Job: carry one propeller of a toy quadcopter and the gearwheel that drives it. Quantity: 200,000 a year.

Heights are from the lower bearing's thrust face, upward, in mm. Both bearings are oil-filled bronze with 2.5 bores: the lower spans −3.0 to 0, the upper 7.7 to 10.7. The wheel's acetal hub, bore 2.5, sits from 0.2 to 7.5 and is pushed on from above; it must neither turn nor slip. The propeller's hub, bore 2.5, starts at 13.7, and its bore ends on a shoulder at 23.5, from which a 1.8 hole runs on upward. An M1.6 screw crosses it at 19.5, in 1.8 holes. The housing has a floor at −4.9 and a tower top at 12.7. A blow from above must be stopped by that floor before the propeller touches the tower.

Peak torque is 8 mN m, lift 0.5 N, speed 6,000 rpm. Indoor air, some damp.

Everything on this shaft has a 2.5 mm bore, so one diameter serves throughout: 2.4 mm drawn wire, with 0.1 mm of running play in the bearings. The wire is cut, its ends are chamfered by a blow, and a knurl is raised.

The knurl is 2.6 mm across and runs from 1.4 to 6.4 mm, wholly inside the wheel's hub. The bearing journals stay smooth, and the hub slides freely until its last 6 mm.

The shaft is 27.9 mm long and reaches the propeller's shoulder. Its top chamfer is only 0.1 mm, which leaves an end 2.2 mm across and, round the 1.8 mm hole in the shoulder, a ring 0.2 mm wide to take the blow. A 0.3 mm chamfer, like the foot's, would leave an end just as wide as the hole: it would bear on an edge only, and a blow could wedge the hub down by 0.1 mm, on to its screw. The shaft's foot ends 0.5 mm above the housing's floor. A blow first sets the wheel on the lower bearing; a harder one, which shifts the wheel on its knurl, ends on the floor with 0.5 mm left under the propeller (0.4 mm with the larger chamfer).

A tapped M1.6 cross hole takes the propeller's screw. Peak torque loads the screw with 8 N mm / 2.4 mm = 3.3 N at each side. The hole leaves 0.4 mm of steel on either side, the weakest place in a crash. Blackening resists damp only a little.

The part in build123d (millimetres):

```python
"""Rotor shaft. Tapped across for the propeller's screw. Here z = 0 lies 0.7 mm above the lower bearing's thrust face"""

import math
from build123d import *

DRAFT = 1.0
SHAFT_D, GEAR_KNURL_D, GEAR_KNURL = 2.4, 2.6, (0.7, 5.7)  # drawn wire, with one raised knurl
SHAFT_BOTTOM = -5.1
SHAFT_TOP = 22.8
PROP_SCREW_D = 1.6
PROP_SCREW_Z = 18.8


def pin(d, start, end, draft=DRAFT, mode=Mode.ADD):
    """A pin or hole along z: d across at start, and narrower by its draft toward end."""
    small = d / 2 - abs(end - start) * math.tan(math.radians(draft))
    on_end = (Align.CENTER, Align.CENTER, Align.MIN)
    with Locations((0, 0, min(start, end))):
        if draft == 0:
            Cylinder(d / 2, abs(end - start), align=on_end, mode=mode)
        else:
            Cone(*((d / 2, small) if start < end else (small, d / 2)), abs(end - start), align=on_end, mode=mode)


def outline(corners):
    """A flat face from corners (x, y) or (x, y, radius)."""
    with BuildSketch(mode=Mode.PRIVATE) as plan:
        points = [c[:2] for c in corners]
        turn = sum(a[0] * b[1] - a[1] * b[0] for a, b in zip(points, points[1:] + points[:1]))
        Polygon(*(points if turn > 0 else points[::-1]), align=None)
        for x, y, radius in (c for c in corners if len(c) > 2 and c[2]):
            fillet(plan.vertices().sort_by_distance((x, y, 0))[0], radius)
    return plan.sketch_local.face()


def turned(profile):
    """A solid of revolution about z, from corners (radius, z)."""
    return Solid.revolve(Plane.XZ * outline(profile), 360, Axis.Z)


def shaft_profile():
    """Plain wire with chamfered ends, and the knurl for the wheel between its journals. The top chamfer is small, so that the end bears on the propeller's shoulder."""
    r, crest = SHAFT_D / 2, GEAR_KNURL_D / 2
    return [(0, SHAFT_BOTTOM), (r - 0.3, SHAFT_BOTTOM), (r, SHAFT_BOTTOM + 0.3), (r, GEAR_KNURL[0] - 0.2), (crest, GEAR_KNURL[0]), (crest, GEAR_KNURL[1]),
            (r, GEAR_KNURL[1] + 0.2), (r, SHAFT_TOP - 0.1), (r - 0.1, SHAFT_TOP), (0, SHAFT_TOP)]


CROSS_SCREW = Location((0, 0, PROP_SCREW_Z), (0, -90, 0))  # its z points to -x, where the screw's head lies

with BuildPart() as shaft:
    add(turned(shaft_profile()))
    with Locations(CROSS_SCREW):
        pin(PROP_SCREW_D, -SHAFT_D, SHAFT_D, 0, Mode.SUBTRACT)

result = shaft.part
```
